A patrol robot carries its battery crosswise under the frame, between the front and rear wheels. Design the tray that holds it.

Datum: x across and y along from the robot's middle, z from the floor, in mm.
- Battery: 450 × 132 × 110, 10 kg, slid in along x. Two M6 threads in its underside lie at x ±170, y 0. In place its case reaches from x -240 to 210, and its handle to 244. Two 7 mm leads come down through the frame at x 229, y 92 and cross to its plug at z 238.
- Frame: flat underside at z 275, with M5 nuts at x ±175 and ±195, y ±86.
- Keel lips lie under the frame out to x ±160, wherever y is beyond ±73. The keel's opening for the tray is 146 wide and starts at z 154.
- At z 158 the tyres come to y ±78.
- Two doors close the ends at x ±260. Each has a flange that rests on the tray's floor, with M4 nuts at x ±250, y ±45, and two that lie against the outside of the tray's walls up to z 204.
- Load: the battery at 3 g, about 300 N. Spray from below.
- 60 a year.

Between the tyres there is room for a plain channel and little else. I fold it from 2 mm S235, 144 mm wide outside and 140 inside. That leaves 4 mm beside the battery and 6 mm to the tyres at full bump. The floor's underside is at z 158, so a 110 mm pack ends 5 mm below the frame.

Lips at the top fold outwards to the frame's nuts. They would run into the keel's lips, so I cut them away between x ±165. Beyond x ±205 I cut lips and walls down to z 212: the battery's leads pass 22 mm above, and the doors' flanges still have a wall to lie on. Four ears 40 mm wide remain, with two M5 holes each. The pack's middle lies at x -15, so at 3 g the two ears at -x carry the most, 81 N each at 14 mm from the wall: 1,135 N mm on a section of 26.7 mm³, or 43 MPa.

The tray is 514 mm long and stops 3 mm short of each door. Holes in the floor let the battery and door screws in from below. The same laser blank carries every hole, and four bends shape it. Paint then keeps the spray from the steel.

CAD program (CadQuery, mm):

```python
"""Battery tray."""

import cadquery as cq

CLEAR = {4: 4.5, 5: 5.5, 6: 6.6}
SHEET = 2


def both(x, y, z):
    """A point and its mirror images in x and in y."""
    return [(a, b, z) for a in dict.fromkeys((x, -x)) for b in dict.fromkeys((y, -y))]


PAN_Z = 275
BAY_Y, BAY_Z, BAY_X, BAY_RIM, BAY_EAR, BAY_LIP = 72, 158, 257, 212, (165, 205), 96
BAY_SCREWS = both(175, 86, PAN_Z - SHEET) + both(195, 86, PAN_Z - SHEET)
BATTERY_SCREWS = both(170, 0, BAY_Z)
DOOR_SCREWS = both(250, 45, BAY_Z)


def bore(points, d, depth):
    """Cutters for holes whose mouths lie at the points and look down."""
    return cq.Workplane("XY").pushPoints(points).circle(d / 2).extrude(depth)


def window(x0, x1, z0, z1, radius):
    """A cutter across the whole tray, with rounded corners."""
    return (
        cq.Workplane("XY")
        .box(x1 - x0, 2 * BAY_LIP, z1 - z0)
        .edges("|Y")
        .fillet(radius)
        .translate(((x0 + x1) / 2, 0, (z0 + z1) / 2))
    )


def bends(corners):
    """Picks the edges along x that pass through the (|y|, z) corners."""
    return lambda e: (round(abs(e.Center().y)), round(e.Center().z)) in corners


lip = PAN_Z - SHEET
inner = [(BAY_Y, lip), (BAY_Y - SHEET, BAY_Z + SHEET)]
outer = [(BAY_Y - SHEET, PAN_Z), (BAY_Y, BAY_Z)]

tray = (
    cq.Workplane("YZ")
    .polyline([
        (-BAY_LIP, lip), (-BAY_Y, lip), (-BAY_Y, BAY_Z),
        (BAY_Y, BAY_Z), (BAY_Y, lip), (BAY_LIP, lip),
        (BAY_LIP, PAN_Z), (BAY_Y - SHEET, PAN_Z), (BAY_Y - SHEET, BAY_Z + SHEET),
        (-BAY_Y + SHEET, BAY_Z + SHEET), (-BAY_Y + SHEET, PAN_Z), (-BAY_LIP, PAN_Z),
    ])
    .close()
    .extrude(BAY_X, both=True)
    .edges("|X").filter(bends(inner)).fillet(SHEET)
    .edges("|X").filter(bends(outer)).fillet(2 * SHEET)
)

side = window(BAY_EAR[1], BAY_X + 10, BAY_RIM, PAN_Z + 10, 5)
tray = (
    tray
    .cut(window(-BAY_EAR[0], BAY_EAR[0], 255, PAN_Z + 10, 5))
    .cut(side)
    .cut(side.mirror("YZ"))
    .cut(bore(BAY_SCREWS, CLEAR[5], SHEET))
    .cut(bore(BATTERY_SCREWS, CLEAR[6], SHEET))
    .cut(bore(DOOR_SCREWS, CLEAR[4], SHEET))
)

result = tray
```
